Needed 1800 times a year, this support holds one insulator in front of an upper core clamp of an indoor transformer. The clamp is a channel 140 mm high with 8 mm flanges that point toward the insulator. The insulator's upright seat lies 35 mm beyond the flange tips, its M10 bolt enters from behind at the clamp's mid-height, and it is 40 or 78 mm across. The insulator must be able to shift by a millimetre or so to follow a coil that settles when pressed. In a short circuit a busbar pushes sideways with 600 N, 117 mm out from the seat, and live coils lie 85 mm below the clamp.

The seat has to stand 35 mm clear of the clamp and still leave a way in for a bolt from behind. A U bent from 5 mm S235 strip, 70 mm wide, does this with two bends and open sides, through which bolt and spanner reach the back of the seat. It is laser-cut, bent with an inside radius of 6 mm, welded on and painted.

The upper leg lies on top of the upper flange and the lower leg on the inner face of the lower one, each lapping it by 10 mm. Both therefore rest on upward faces, and nothing hangs below the clamp toward the live coils.

The busbar's push acts 152 mm from the flange tips. Shared by two legs that bend edgewise, it gives 600 x 152/(2 x 5 x 70²/6) = 11 MPa. The upright between them is worse off, for the push twists it. Above and below the bolt it carries half of 600 x 117 = 70 200 N mm, and the shear is 3 x 35 100/(70 x 5²) = 60 MPa. S235 yields in shear at about 135 MPa, so the strip holds.

The hole is 13.5 mm for an M10 bolt, so the insulator can move 1.75 mm any way before it is tightened.

CAD program (build123d, mm):

```python
"""Insulator bracket."""

from build123d import *

CLEAR = {4: 4.5, 8: 9, 10: 11, 12: 13.5, 16: 17.5}
CHANNEL_H, CHANNEL_B, CHANNEL_T = 140, 55, 8
WEB_Y = 155  # back of each clamp
TIP_Y = WEB_Y + CHANNEL_B
BRACKET_W, BRACKET_T, BRACKET_R, BRACKET_LAP, BRACKET_Y = 70, 5, 6, 10, 245
SUPPORT_HOLE = CLEAR[12]  # wide for M10, so that the insulators can follow the pressed coil


def strip_section(width, thickness, edge_r=0):
    with BuildSketch() as section:
        Rectangle(width, thickness)
        if edge_r:
            fillet(section.vertices(), edge_r)
    return section.sketch


def bent_strip(corners, radius, width, thickness, edge_r=0):
    """A strip whose middle runs through the corners (y, z), on that radius."""
    with BuildPart() as strip:
        with BuildLine(Plane.YZ) as middle:
            FilletPolyline(*corners, radius=radius)
        start, second = (Vector(0, y, z) for y, z in corners[:2])
        with BuildSketch(Plane(start, x_dir=(1, 0, 0), z_dir=second - start)):
            add(strip_section(width, thickness, edge_r))
        sweep(path=middle.wire())
    return strip.part


def bracket_corners():
    """A U whose legs lie on the clamp's two flanges; the insulator's seat is y = 0."""
    leg = BRACKET_Y - TIP_Y + BRACKET_LAP
    low, high = -CHANNEL_H / 2 + CHANNEL_T + BRACKET_T / 2, CHANNEL_H / 2 + BRACKET_T / 2
    return [(leg, low), (BRACKET_T / 2, low), (BRACKET_T / 2, high), (leg, high)]


with BuildPart() as bracket:
    add(bent_strip(bracket_corners(), BRACKET_R + BRACKET_T / 2, BRACKET_W, BRACKET_T))
    with Locations(Plane.XZ):
        Hole(SUPPORT_HOLE / 2)

result = bracket.part
```
